A transformer case that stands outdoors and is hosed down needs a floor, 300 a year, which also has to hold liquid resin when the case is filled lying on its back. Measured from the middle of the floor's back edge, the side and back walls stand on a rim 660 wide and 450 deep, with 4 mm outside radii at the back corners; at the front, a door gasket presses on the plane 450 from the back, where the side walls' flanges begin 332 either side of centre and reach 8 below the floor's underside. Up to 4.4 kN (450 kg) comes down on two skids, 197 to 207 either side of centre, above feet that bear from 182 to 215, and two door-clamp posts under the front edge, 119 either side of centre, each take an estimated 300 N.

The floor must close the case tightly, carry the load to the feet and finish the gasket's frame. It is laser cut from 2 mm 316 stainless sheet, which needs no paint outside that could chip and let rust in. Sheet this thin is enough because the skids stand within the width of the feet, so the weight passes almost straight through.

One fold turns the front edge down to 8 below the underside. That gives the gasket a flat land 6 high below the bend, and stiffens the edge between the clamp posts. The sheet itself stops flush with the walls at 660. Only the turned-down flange runs on, 1.75 past each side, and leaves a 0.25 gap to the side flanges for the weld that closes the corner. Beside the bend, where the sheet stops short of the side flange, each corner has an opening 2 wide and 4 high, which the same weld must fill. The back corners have the walls' 4 mm radius, so the seam follows one line all round.

The part in OpenSCAD (millimetres):

```openscad
// Case floor.

$fn = 96;

SHEET = 2;
BEND_R = 2;
BEND = SHEET + BEND_R;
CASE_D = 450;
CASE_W = 660;
SILL = 8;
WELD_GAP = 0.25;
SIDE_Y = CASE_W / 2;

ear = SIDE_Y + BEND_R - WELD_GAP;
eps = 0.01;

// Points of a quarter bend at the mouth, from angle a0 to a1.
function bend(r, a0, a1, n = $fn / 4) = [
    for (i = [0 : n])
        let (a = a0 + (a1 - a0) * i / n)
        [CASE_D - BEND + r * cos(a), SHEET - BEND + r * sin(a)]
];

// The section of the sheet: the floor, the bend and the sill.
module folded() {
    polygon(concat(
        [[0, 0], [0, SHEET]],
        bend(BEND, 90, 0),
        [[CASE_D, -SILL], [CASE_D - SHEET, -SILL]],
        bend(BEND_R, 0, 90)
    ));
}

// What a fillet of radius r takes off the corner at x = 0, y = SIDE_Y.
module corner(r) {
    difference() {
        translate([-eps, SIDE_Y - r])
            square([r + eps, r + eps]);
        translate([r, SIDE_Y - r])
            circle(r);
    }
}

difference() {
    rotate([90, 0, 0])
        linear_extrude(2 * ear, center = true)
            folded();

    for (side = [0, 1])
        mirror([0, side, 0]) {
            // only the sill keeps its ears, which meet the side flanges
            translate([-eps, SIDE_Y, SHEET - BEND])
                cube([CASE_D + 2 * eps, ear - SIDE_Y + eps, BEND + eps]);

            translate([0, 0, -eps])
                linear_extrude(SHEET + 2 * eps)
                    corner(BEND);
        }
}
```
